- Sits on a servo motor's shaft and drives the first gear of a robot wrist axis.
- All lengths count from the motor's flange face.
- Motor shaft: 24 mm, ending at 55, with a 30 mm shoulder at 8, an M8 thread in its end and a key 8 × 7 × 36 that stands 3 mm out.
- Mating gear: module 2, 54 teeth, 20° pressure angle, 90 mm between centres, teeth from 65 to 81.
- Torque up to 40 N m either way, at up to 3,000 rpm.
- The motor comes out with this part on it, through an 88 mm hole.
- Runs in grease.
- 200 a year.

Centres of 90 mm at module 2 leave 90 − 54 = 36 teeth. The tips are then 76 mm across, which passes the 88 mm hole with 6 mm a side.

The teeth run from 63 to 83 mm, 2 mm past the mating gear at each end, so small errors in length don't narrow the contact. That puts them beyond the end of the motor's shaft. A 40 mm hub reaches back to the shaft's shoulder at 8 mm, and a washer and M8 screw on the front face pull the pinion against it.

Over the keyway the hub still has (40 − 24) / 2 − 3.3 = 4.7 mm. The key carries 40 / 0.012 = 3.3 kN on 28 × 3 mm, about 40 MPa.

The material is 16MnCr5, turned, broached, hobbed and case-hardened for wear. The bore is ground afterwards. The flanks stay as hobbed, each tooth cut 0.08 mm thin to allow for distortion.

CAD program (FreeCAD, mm):

```python
"""J5 pinion."""

import math
import FreeCAD as App
import Part
from FreeCAD import Vector

BACKLASH = 0.08  # off each tooth


def polar(radius, angle, z):
    return Vector(radius * math.cos(math.radians(angle)), radius * math.sin(math.radians(angle)), z)


GEARBOX_REAR = 107
WRIST_MODULE = 2
GEAR_PLANE, GEAR_WIDTH = 158, 16
MOTOR_PLATE_THICK = 22
WRIST_MOTOR_FACE = GEARBOX_REAR - MOTOR_PLATE_THICK


def keyway(width, in_hub, bore, start, end):
    """The cutter that broaches the +X side of a bore."""
    return Part.makeBox(bore / 2 + in_hub, width, end - start, Vector(0, -width / 2, start))


def teeth(module, count, start, end):
    """A 20 degree involute wheel with a tooth on +X."""
    pitch, alpha = module * count / 2, math.radians(20)
    base, root, tip = pitch * math.cos(alpha), pitch - 1.25 * module, pitch + module
    foot = max(base, math.hypot(pitch - module, module / math.tan(alpha)) if count > 17 else base)

    def half(radius):
        roll = math.acos(base / radius)
        return math.degrees((math.pi / 2 - BACKLASH / module) / count + math.tan(alpha) - alpha - math.tan(roll) + roll)

    step, middle = 360 / count, (foot + tip) / 2
    land = min(half(foot) + math.degrees(0.52 * module / root), step / 2 - math.degrees(0.05 * module / root))

    def flank(turn, side):
        return Part.Arc(*[polar(r, turn + side * half(r), start) for r in (foot, middle, tip)]).toShape()

    def root_fillet(turn, side):
        """An arc that leaves the root circle tangentially and ends at the flank's foot."""
        p = polar(root, turn + side * land, start)
        q = polar(foot, turn + side * half(foot), start)
        outward = polar(1, turn + side * land, 0)
        chord = q - p
        radius = chord.dot(chord) / (2 * chord.dot(outward))
        centre = p + outward * radius
        to_middle = (p + q) * 0.5 - centre
        to_middle.normalize()
        return Part.Arc(p, centre + to_middle * radius, q).toShape()

    edges = []
    for k in range(count):
        turn = k * step
        edges += [
            root_fillet(turn, -1),
            flank(turn, -1),
            Part.LineSegment(polar(tip, turn - half(tip), start), polar(tip, turn + half(tip), start)).toShape(),
            flank(turn, 1),
            root_fillet(turn, 1),
            Part.LineSegment(polar(root, turn + land, start), polar(root, turn + step - land, start)).toShape(),
        ]
    return Part.Face(Part.Wire(edges)).extrude(Vector(0, 0, end - start))


SHAFT_SHOULDER = 8  # on a motor's shaft, from its flange
module = WRIST_MODULE
count = 36
end = GEAR_PLANE - WRIST_MOTOR_FACE + GEAR_WIDTH / 2 + 2
width = GEAR_WIDTH + 4
hub = 40
bore = 24
key_width, key_in_hub = 8, 3.3
edge = 0.5  # chamfers of hub and bore

gear = teeth(module, count, end - width, end)
sleeve = Part.makeCylinder(hub / 2, end - width - SHAFT_SHOULDER - edge, Vector(0, 0, SHAFT_SHOULDER + edge))
sleeve_end = Part.makeCone(hub / 2 - edge, hub / 2, edge, Vector(0, 0, SHAFT_SHOULDER))
gear = gear.fuse(sleeve.fuse(sleeve_end)).removeSplitter()

gear = gear.cut(Part.makeCylinder(bore / 2, end - SHAFT_SHOULDER, Vector(0, 0, SHAFT_SHOULDER)))
gear = gear.cut(Part.makeCone(bore / 2 + edge, bore / 2, edge, Vector(0, 0, SHAFT_SHOULDER)))
gear = gear.cut(Part.makeCone(bore / 2, bore / 2 + edge, edge, Vector(0, 0, end - edge)))
gear = gear.cut(keyway(key_width, key_in_hub, bore, SHAFT_SHOULDER, end))

result = gear.removeSplitter()
Part.show(result)
```
